Each burner of a gas grill gets its gas through a short line from its tap to its jet. Tap and jet face each other on one axis.

Datum: the bottom of the jet's socket. The bottom of the tap's socket is at 108 mm. The sockets are 12 mm deep at the jet and 10 mm at the tap. Both belong to bought compression fittings for pipe of 7.94 mm outside diameter. At 20 mm the line passes a 12 mm slot in a heat screen.

It carries natural gas for 3.25 kW at 20 mbar, and hardly any pressure may be lost. Surroundings may reach 200 °C. Fitters undo it to change jets. With five in a machine we need 1,000 a year.

Since both sockets lie on one axis, a straight piece of tube does the job, with no bends or formed ends. It is sawn to 108 mm and deburred, so it reaches the bottom of both sockets.

The fittings fix the outside at 7.94 mm. The wall is my choice: 1 mm in 304 stands up to the olive when the nut is tightened again after a jet change, and 200 °C doesn't trouble it. A soldered or plastic line would be out of place here.

The bore that remains is 5.9 mm. For 3.25 kW the flow is about 96 cm³/s, so gas moves at 3.5 m/s and loses some 4 Pa along the pipe, out of 2,000 Pa. A larger pipe would gain nothing. It passes the screen's slot with 2 mm a side.

The part in FreeCAD (millimetres):

```python
"""Gas pipe."""

import FreeCAD as App
import Part
from FreeCAD import Vector

KNOB_X = 274
PIPE_D = 7.938
JET_X = 150


def disc(d, z):
    return Part.makeCylinder(d / 2, z[1] - z[0], Vector(0, 0, z[0]))


def round_tube(d, wall, z):
    return disc(d, z).cut(disc(d - 2 * wall, z))


PIPE_X, PIPE_WALL = (JET_X + 4, KNOB_X - 12), 1

result = round_tube(PIPE_D, PIPE_WALL, (0, PIPE_X[1] - PIPE_X[0]))
Part.show(result)
```
